Instruments and liquids travel on the removable top deck of a hospital cart, with electronics in the cabinet below. The joint between deck and cabinet must stay tight.

- Fixed posts hold the deck 7 mm above the cabinet's flat top frame.
- Cabinet outline, from its centre: arcs of 342 mm radius at front and rear, out to 185 mm aside; straight faces to 237 mm aside and 206 mm from the middle; straight sides.
- The frame offers a flat band 30 mm wide inside this outline.
- Six posts, 7.1 mm in diameter, stand at (±115, ±304) and (±219, 0) mm. An M5 screw goes down through the deck into each, with a nylon sealing washer under its head.
- Must survive disinfectant and repeated opening, and must not stick out.
- Quantity: 200 a year.

Closed-cell EPDM foam does not soak up liquid and stands up to cleaning agents. A 10 mm sheet in the 7 mm gap is squeezed by 30%. That takes up unevenness in the welded frame, while the posts stop the screws from crushing it.

The band is 12 mm wide and starts 0.5 mm inside the cabinet's outline, so nothing sticks out or catches a cloth; only its edge shows in the gap. The end posts set the limit inside: their near edge is 13.4 mm from the outline, which leaves 0.9 mm to the seal. All six posts and their screws thus lie on its inner side. The seal can't guard the screw holes in the deck, so the sealing washers must close them and go back on after each opening.

It is cut in one piece, since every butt joint would be a possible leak. A steel-rule die does this in one stroke and costs little enough for 200 a year.

The part in CadQuery (millimetres):

```python
"""Deck seal."""

import math
import cadquery as cq

CREASE_X = 185  # where the arc meets the corner face
CAB_R = 342
CAB_W = 237
CAB_CORNER = 206
CAB_T = 1.5
SEAL_W = 12
FOAM_T = 10  # closed-cell EPDM, drawn unsqueezed; the 7 mm gap squeezes it by 30%
BEND_R = {1.5: 1.5, 2: 2, 3: 4, 4: 5, 5: 8, 6: 6}  # inside radius by sheet thickness


def on_arc(radius, x):
    return math.sqrt(radius**2 - x**2)


def setback(t):
    """From a flange's outer face to the start of its bend."""
    return BEND_R[t] + t


def corner_points(radius, width, corner, inset):
    """Where the arc meets the corner face, and where that meets the side, on an outline moved in by inset."""
    along = (cq.Vector(CREASE_X, on_arc(radius, CREASE_X)) - cq.Vector(width, corner)).normalized()
    normal = cq.Vector(along.y, -along.x)
    distance = normal.dot(cq.Vector(width, corner)) - inset
    crease = normal * distance + along * on_arc(radius - inset, distance)
    return crease, crease + along * ((width - inset - crease.x) / along.x)


def cabinet_prism(inset, height, radius=CAB_R, width=CAB_W, corner=CAB_CORNER):
    c, k = corner_points(radius, width, corner, inset)
    return (
        cq.Workplane("XY")
        .moveTo(-c.x, -c.y)
        .threePointArc((0, inset - radius), (c.x, -c.y))
        .lineTo(k.x, -k.y)
        .lineTo(k.x, k.y)
        .lineTo(c.x, c.y)
        .threePointArc((0, radius - inset), (-c.x, c.y))
        .lineTo(-k.x, k.y)
        .lineTo(-k.x, -k.y)
        .close()
        .extrude(height)
        .edges("|Z")
        .fillet(max(setback(CAB_T) - inset, BEND_R[CAB_T]))
    )


seal = cabinet_prism(0.5, FOAM_T).cut(cabinet_prism(0.5 + SEAL_W, FOAM_T))

result = seal
```
